- Two conveyor frames stand side by side, and their front ends overhang the cabinet below. This part ties the frames together just above the cabinet's front edge.
- Each frame has a welded tab, 50 wide and 70 high, with a flat front face. The tabs' centres are 304.4 mm apart.
- Each tab has two M8 threads on its centre line, 22 mm above and below its middle.
- The frames' beams leave 354 mm between them.
- After welding, the tabs may be out of place by 1 mm.
- Load: 500 N between the frames, sideways, as when someone leans on one.
- Coated, indoors. 40 a year.

The tabs can be 1 mm out, so the holes are 11 mm for M8 and the joint holds by friction. Two screws on a tab, at a modest 8 kN each and a friction of 0.15, hold 2.4 kN against the 500 N asked.

A flat, laser-cut plate of S235 does the rest: 328 x 70 x 3 mm. Two holes above each other leave 48 of the 70 mm of width, so 500 N make 3.5 MPa. The length passes the outer holes' centres by about 12 mm and leaves 13 mm to each beam, so the plate drops in from the front after both frames are levelled.

The model, in FreeCAD:

```python
"""Tie plate."""

import math
import FreeCAD as App
import Part
from FreeCAD import Vector

LOOSE = {4: 5.3, 5: 6.6, 8: 11}  # holes of what is screwed to a welded frame; the frame's own are drilled after welding, from a template for each pattern
LOOP_X = 505
CHAIN_P = 25.4
TEETH = 24
LINKS_ACROSS = 15
CHAIN_R = CHAIN_P / 2 / math.sin(math.pi / TEETH)
CORNER_X = LINKS_ACROSS * CHAIN_P / 2
RUN_X = CORNER_X + CHAIN_R
BEAM_W = 80
TIE_H = 70
TIE_T = 3
TIE_PITCH = 44
TAB_W = 50
TAB_X = LOOP_X - RUN_X - BEAM_W / 2 - TAB_W / 2


def corners(w, h):
    return [(i * w / 2, j * h / 2) for i in (-1, 1) for j in (-1, 1)]


TIE_SCREWS = corners(2 * TAB_X, TIE_PITCH)
w = round(2 * TAB_X) + 24
h = TIE_H
t = TIE_T
holes = [(x, y, LOOSE[8]) for x, y in TIE_SCREWS]
radius = 2

plate = Part.makeBox(w, h, t, Vector(-w / 2, -h / 2, 0))
plate = plate.makeFillet(radius, [e for e in plate.Edges if e.BoundBox.ZLength > t / 2])

result = plate.cut([Part.makeCylinder(d / 2, t + 2, Vector(x, y, -1)) for x, y, d in holes])
Part.show(result)
```
